The screen on the mast side of a work platform has an upright at each edge, which also seats it on the platform.

- Datum: the top of the platform's rear post, on which the upright's foot rests.
- A 20 mm square steel peg stands up from the post. Its tip slopes from 194 to 206 mm high. The upright slides over it by hand and takes all its bending from it.
- A top rail of 25 mm square tube with a 2 mm wall joins it, centre-line at 802.5 mm. The corner must be closed.
- A bottom rail of the same tube is welded to its inner side, centre-line at 12.5 mm. Two M8 screws down through this rail and the platform's rail under it keep the screen from lifting off.
- A push of 890 N on the middle of the top rail, fore or aft, puts 445 N on each upright. A push at a corner puts most of it on one.
- Two per platform; 2,000 a year.

The stile is its own socket. A 25 × 25 × 2 mm tube is 21 mm clear inside and slides over the 20 mm peg with 1 mm of play, so no bracket is needed. The seam of a welded tube can leave a bead inside that uses up this play, so the tube must be ordered with its inner bead removed.

The foot is sawn square to sit on the post and stays open for the peg. The top is mitred at 45° to close the corner with the rail. The centre-line length is 802.5 mm.

The worst section is at the peg's tip, where the tube starts to work alone. The lever from there to the top rail is about 608 mm: 445 × 608 / 1,230 = 220 MPa. That needs S355.

With the push at a corner, the near stile is estimated to come just to its 355 MPa yield. This is the limit of the tube, and should be tested. No holes are cut in the walls, so nothing weakens that section.

The model, in CadQuery:

```python
"""Guard stile."""

import cadquery as cq

TUBE = 25
WALL, TUBE_R = 2, 3
GUARD_H = 815


def tube(length):
    """Square tube along x; +y is the inside of its frame, where a mitre leaves it short."""
    outer = cq.Workplane("YZ").rect(TUBE, TUBE).extrude(length + TUBE).edges("|X").fillet(TUBE_R)
    bore = (
        cq.Workplane("YZ")
        .rect(TUBE - 2 * WALL, TUBE - 2 * WALL)
        .extrude(length + TUBE)
        .edges("|X")
        .fillet(TUBE_R - WALL)
    )
    mitre = (
        cq.Workplane("XY")
        .polyline([(length - 2 * TUBE, 2 * TUBE), (length + 2 * TUBE, -2 * TUBE), (length + 2 * TUBE, 2 * TUBE)])
        .close()
        .extrude(TUBE, both=True)
    )
    return outer.cut(bore).cut(mitre)


result = tube(length=GUARD_H - TUBE / 2)
```
